A robot's levelling crank consists of two plates, one on each side of an arm, and they must act as one piece: this part joins them at their outer corner. The plates have facing seats, 20 mm across and 2 deep, whose floors lie 90 apart; through each plate comes an M6 bolt that reaches 9.6 mm past the floor and also carries a rod with up to 220 N. At the end of its travel the arm, 44 wide in the middle between the plates, comes to 7 mm from this part's axis. Yearly need: 150.

The arm's closest approach allows a radius of less than 7 mm in the middle, while the seats want 20 mm ends. So the tie is a spool, turned from 6061 bar: 12 mm across in the waist, which leaves 1 mm to the arm, and 19.96 at the ends.

The wide ends keep the plates square. They sit in the 2 mm seats, which take any side force between plate and tie, so the bolts only clamp. Cones 15 mm long lead from waist to ends. They begin 26 mm from the middle, outside the arm's 22.

Each end has an M6 thread 13 deep, more than the bolt's 9.6, so that the bolt clamps before it reaches the bottom. The clamping force closes within the flared end and does not load the waist.

CAD program (CadQuery, mm):

```python
"""Crank tie."""

import cadquery as cq

LEAD, PLAY = 0.5, 0.04  # lead-in chamfers; what a spigot is under its seat
PITCH = {3: 0.5, 4: 0.7, 5: 0.8, 6: 1, 12: 1.75, 20: 1, 25: 1.5}
CRANK_OUT, CRANK_T = 57, 14
TIE_D, TIE_END_D, TIE_END, TIE_FLARE, TIE_SEAT, TIE_THREAD = 12, 20, 4, 15, 2, 13
TIE_HALF = CRANK_OUT - CRANK_T + TIE_SEAT


def drill_depth(size, thread):
    return thread + 3 * PITCH[size]


def tapped(body, face, size, thread):
    """A blind tapped hole in the middle of the selected face."""
    return body.faces(face).workplane().cboreHole(size - PITCH[size], size, thread, drill_depth(size, thread))


def mirrored(points):
    return [(r, -z) for r, z in points[::-1]] + points


def tie_profile():
    end = (TIE_END_D - PLAY) / 2
    return [(TIE_D / 2, TIE_HALF - TIE_END - TIE_FLARE), (end, TIE_HALF - TIE_END), (end, TIE_HALF - LEAD), (end - LEAD, TIE_HALF)]


tie = (
    cq.Workplane("XZ")
    .polyline(mirrored([*tie_profile(), (0, TIE_HALF)]))
    .close()
    .revolve(360, (0, 0), (0, 1))
)
for face in (">Z", "<Z"):
    tie = tapped(tie, face, 6, TIE_THREAD)

result = tie
```
